This hub joins a pallet robot's drive gearbox to a polyurethane tread, 200 mm across, 55 wide and 8 thick, that is moulded onto it. The gearbox's output flange is z = 0, with +z outward: it is 72 mm across, with a 30 mm pilot 8 long and six M8 threads on a 52 mm circle, and the tread's middle plane must lie at z = 8. Behind it a fixed 85 mm housing ends at z = −6, and four screw heads reach z = −19 within a radius of 63, while a body panel stands outside at z = 61. It carries 2,500 N radially, 2,000 N sideways and 150 N m at the drive's peak, on a dry indoor floor; 400 a year.

The tread fixes the rim at 184 mm across and 55 wide, from z = −19.5 to 35.5. A ring of that size with a thin web would waste most of a turned billet, so it is sand-cast in iron. Rim, seats and bore are turned; both dishes stay as cast, with 3° of draft.

The inner dish is 170 mm wide at its mouth and goes over the housing and the screw heads. The web is 10 mm thick and the boss 12. Six M8 screws at about 15 kN each hold 6 × 15,000 × 0.15 × 0.026 = 350 N m by friction, against 150.

The tread must not creep on the rim if its bond weakens. Two grooves, 4 wide and 2 deep, key it sideways, and twelve 10 mm dimples key it against turning. The dimples lie over the web, where the metal is thick; the rim's edges are only 7 mm.

The model, in CadQuery:

```python
"""Wheel hub. z = 0 seats on the gearbox's flange; both dishes stay as cast."""

import math
import cadquery as cq

WHEEL_D = 200
WHEEL_W = 55
TRACK = 760
TREAD_T = 8
HUB_D, HUB_DISH, HUB_DRAFT, HUB_BOSS, HUB_WEB, HUB_PILOT, HUB_PCD = WHEEL_D - 2 * TREAD_T, 170, 3, 76, 12, 30, 52
GROOVE_W, GROOVE_DEEP, GROOVE_OUT, DIMPLE_D, DIMPLE_DEEP, DIMPLES = 4, 2, 14, 10, 3, 12  # they key the tread to the rim
ARM_T = 15
ARM_Y = 337.5
NOSE_L = 42
DRIVE_Y = ARM_Y - ARM_T / 2
HUB_Y = DRIVE_Y + NOSE_L
HUB_IN = HUB_Y - (TRACK - WHEEL_W) / 2
CLEAR = {3: 3.4, 4: 4.5, 5: 5.5, 6: 6.6, 8: 9, 10: 11}
SIDES = (1, -1)


def polar(r, angle):
    return r * math.cos(math.radians(angle)), r * math.sin(math.radians(angle))


def bolt_circle(pcd, count, start=0):
    return [polar(pcd / 2, start + k * 360 / count) for k in range(count)]


def section(*points):
    """Half section of a round piece about z, as (diameter, z) corners."""
    return cq.Workplane("XZ").polyline([(d / 2, z) for d, z in points]).close()


HUB_OUT, HUB_LEAN = WHEEL_W - HUB_IN, 2 * math.tan(math.radians(HUB_DRAFT))
HUB_INSIDE = [(HUB_BOSS, 0), (HUB_BOSS + 4, 1), (HUB_DISH - 12, 1), (HUB_DISH - HUB_LEAN * (HUB_IN - 4), -4), (HUB_DISH, -HUB_IN)]
HUB_OUTSIDE = [(HUB_DISH, HUB_OUT), (HUB_DISH - HUB_LEAN * (HUB_OUT - HUB_WEB - 4), HUB_WEB + 4), (HUB_DISH - 12, HUB_WEB - 1), (HUB_BOSS + 4, HUB_WEB - 1), (HUB_BOSS, HUB_WEB)]
GROOVES = [WHEEL_W / 2 - HUB_IN + s * GROOVE_OUT for s in SIDES]

hub = (
    section((HUB_PILOT + 1, 0), *HUB_INSIDE, (HUB_D, -HUB_IN), (HUB_D, HUB_OUT), *HUB_OUTSIDE, (HUB_PILOT, HUB_WEB), (HUB_PILOT, 0.5))
    .revolve(360, (0, 0, 0), (0, 1, 0))
    .copyWorkplane(cq.Workplane("XY", origin=(0, 0, HUB_WEB)))
    .pushPoints(bolt_circle(HUB_PCD, 6))
    .hole(CLEAR[8])
)

grooves = (
    cq.Workplane("XZ")
    .pushPoints([(HUB_D / 2, z) for z in GROOVES])
    .rect(2 * GROOVE_DEEP, GROOVE_W)
    .revolve(360, (0, 0, 0), (0, 1, 0))
)

dimple = (
    section((0, 1), (DIMPLE_D, 1), (DIMPLE_D, -DIMPLE_DEEP), (0, -DIMPLE_DEEP - 0.3 * DIMPLE_D))
    .revolve(360, (0, 0, 0), (0, 1, 0))
    .rotate((0, 0, 0), (0, 1, 0), 90)
    .val()
)
dimples = (
    cq.Workplane("XY", origin=(0, 0, HUB_WEB / 2))
    .polarArray(HUB_D / 2, 15, 360, DIMPLES)
    .eachpoint(lambda loc: dimple.moved(loc), True)
)

result = hub.cut(grooves).cut(dimples)
```
